- Needed: 3,000 a year, two for each robot arm.
- The part closes the gear chamber on each side of the wrist and keeps its oil in. It comes off for service.
- Distances run outward from the wrist's mid-plane, along the tilt axis (mm).
- The housing's seat is bored 157 from 83 to 97.5 and 158 from there to its outer face at 106. On the forearm's side, the bore for the bevel wheel's pinion breaks through the seat as far out as 92, so the seal must lie beyond that. Elsewhere the wall round the seat is at least 8 thick and can take threads.
- A bevel wheel turns inside: 148 across at 85, tapering to 141 at 100, with nothing beyond 100.
- It carries no working load, but takes knocks from workpieces, and coolant with swarf.
- Screw heads on its face would catch swarf and hoses, so there should be none.

A round cover that seals on its rim suits a turned spigot. At 3,000 a year a metal mould pays, and the A356 casting then needs turning only on the spigot and its shoulder. The crown is 4.5 mm thick in the middle, against knocks, but thins to 3 mm in a ring about 97 mm across, where it has less than half the strength in bending. Before the mould is made, the flat roof of the hollow should end at 80 mm across instead of 98, which keeps at least 4.5 mm there too.

The spigot carries two grooves. The inner one, 2.65 mm wide, holds an O-ring of 2 mm cord. The outer one, 4 mm wide, takes the dog points of two M5 set screws that come in radially through the housing's wall. The screws lie on the dry side of the ring, so their threads needn't seal, and the face stays smooth. Because the seat's mouth is 1 mm wider, the O-ring passes the screw holes without being cut.

The spigot ends at 91.5 mm, where its bore is about 148 mm. The bevel wheel has tapered to 145 mm by there, which leaves about 1.5 mm all round.

CAD program (FreeCAD, mm):

```python
"""Wrist dome."""

import math
import FreeCAD as App
import Part
from FreeCAD import Vector

DRAFT = 1.5
CHEEK_Y = 106
DOME_Y = 131
DOME_SPIGOT = 157
DOME_MOUTH = 158
DOME_MOUTH_DEPTH = 8.5
DOME_END_Y = 91.5
DOME_GROOVES = (DOME_SPIGOT - 3.2, DOME_END_Y + 1.7, 2.65), (DOME_MOUTH - 4, CHEEK_Y - 6.5, 4)  # diameter, near flank, width


def oblong(u0, u1, v0, v1, r, z, inset=0):
    """The outline of a rounded rectangle at height z, drawn in by inset."""
    centres = [(u1 - r, v1 - r), (u0 + r, v1 - r), (u0 + r, v0 + r), (u1 - r, v0 + r)]
    arcs = []
    for k, (u, v) in enumerate(centres):
        angles = [math.radians(90 * k + a) for a in (0, 45, 90)]
        arcs.append([Vector(u + (r - inset) * math.cos(a), v + (r - inset) * math.sin(a), z) for a in angles])
    edges = []
    for arc, following in zip(arcs, arcs[1:] + arcs[:1]):
        edges.append(Part.Arc(*arc).toShape())
        edges.append(Part.LineSegment(arc[2], following[0]).toShape())
    return Part.Wire(edges)


def lump(outline, low, high, edge):
    """A drafted prism from low to high, widest at the bottom, its top rim rounded."""
    inset = (high - low) * math.tan(math.radians(DRAFT))
    solid = Part.makeLoft([oblong(*outline, low), oblong(*outline, high, inset)], True, True)
    rim = [e for e in solid.Edges if e.CenterOfMass.z > high - 0.01]
    return solid.makeFillet(edge, rim)


def spun(profile):
    """A solid of revolution about Z, from (radius, height) or (radius, height, fillet)."""
    points = [Vector(p[0], 0, p[1]) for p in profile]
    corners = []
    for k, (here, p) in enumerate(zip(points, profile)):
        if len(p) == 2:
            corners.append([here])
            continue
        r = p[2]
        a = (points[k - 1] - here).normalize()
        b = (points[(k + 1) % len(points)] - here).normalize()
        half = a.getAngle(b) / 2
        reach = r / math.tan(half)
        middle = (a + b).normalize() * (r / math.sin(half) - r)
        corners.append([here + a * reach, here + middle, here + b * reach])
    edges = []
    for corner, following in zip(corners, corners[1:] + corners[:1]):
        if len(corner) == 3:
            edges.append(Part.Arc(*corner).toShape())
        edges.append(Part.LineSegment(corner[-1], following[0]).toShape())
    return Part.Face(Part.Wire(edges)).revolve(Vector(0, 0, 0), Vector(0, 0, 1), 360)


DOME_R, DOME_SEAT_R, DOME_NECK_R = 85.1, (DOME_SPIGOT - 0.12) / 2, (DOME_MOUTH - 0.3) / 2
DOME_TURNED = [(DOME_SEAT_R - 0.4, DOME_END_Y), (DOME_SEAT_R, DOME_END_Y + 0.6), (DOME_SEAT_R, CHEEK_Y - DOME_MOUTH_DEPTH),
               (DOME_NECK_R, CHEEK_Y - DOME_MOUTH_DEPTH + 0.4), (DOME_NECK_R, CHEEK_Y), (DOME_R, CHEEK_Y)]
DOME_OUTSIDE = [(85, CHEEK_Y + 2), (73, DOME_Y - 13, 50), (56, DOME_Y - 5, 30), (43, DOME_Y - 2), (41.5, DOME_Y), (37.5, DOME_Y), (36, DOME_Y - 1.5),
                (0, DOME_Y - 1.5)]
DOME_INSIDE = [(0, DOME_Y - 6), (49, DOME_Y - 6, 10), (73.4, CHEEK_Y + 3, 6), (74, DOME_END_Y - 1.5)]


def dome_pad():
    """A flat pad at the dome's rear edge, with a rib along one side."""
    return [lump(outline, CHEEK_Y + 1, top, 1.5)
            for outline, top in (((60, 80, -26, 22, 3), DOME_Y - 10), ((58, 81, 19, 25, 2.5), DOME_Y - 6))]


def band(inner, outer, low, high):
    """The half section of a plain ring."""
    return [(inner / 2, low), (outer / 2, low), (outer / 2, high), (inner / 2, high)]


part = spun([(0, DOME_END_Y), *DOME_TURNED, *DOME_OUTSIDE])
part = part.multiFuse(dome_pad()).removeSplitter()
part = part.cut(spun([*DOME_INSIDE, (0, DOME_INSIDE[-1][1])]))
for d, flank, width in DOME_GROOVES:
    part = part.cut(spun(band(d, DOME_MOUTH, flank, flank + width)))

result = part.removeSplitter()
Part.show(result)
```
